Each drive wheel of our robot hangs on a rocker, and the rocker's forked tail swings up and down about an upright rod. Please design that rod. It stands between the base's bottom plate (6 mm thick) and top plate (4 mm), whose facing sides are 204 mm apart; both plates have a 6.6 mm hole on the rod's axis. The fork's slot is 14 mm wide and must never rub on the rod.

Rubber rings and a spacer sleeve will be threaded on to it and sized to suit. When the tail hits a ring it tries to spread the plates: about 300 N with the robot full, 600 N with a knock. Dry, dusty interior. 400 a year.

The rod works in tension, and lightly. I take 12 mm round bar, which leaves 1 mm on each side in the 14 mm slot. An M6 thread in each end lets a screw through either plate pull it tight, and leaves 3 mm of wall around the thread.

At the threaded end the section is π/4 × (12² − 6²) = 85 mm², so 600 N gives 7 MPa. Strength does not ask for better than S235, and bright bar is already round and smooth enough for the rings, so the outside needs no machining.

That leaves sawing to 204 mm, tapping 15 mm deep at both ends, and zinc plating. The length matters most, because the rod also sets the distance between the plates.

The part in FreeCAD (millimetres):

```python
"""Tie rod."""

import FreeCAD as App
import Part
from FreeCAD import Vector

BED_T = 6
BOTTOM_Z = 33
BASE_TOP_Z = 243
BED_Z = BOTTOM_Z + BED_T
ROD_D = 12

THREAD_DEPTH = 15
d = ROD_D
length = BASE_TOP_Z - BED_Z

post = Part.makeCylinder(d / 2, length)
holes = [
    Part.makeCylinder(6 / 2, THREAD_DEPTH, Vector(0, 0, z))
    for z in (0, length - THREAD_DEPTH)
]

result = post.cut(holes)
Part.show(result)
```
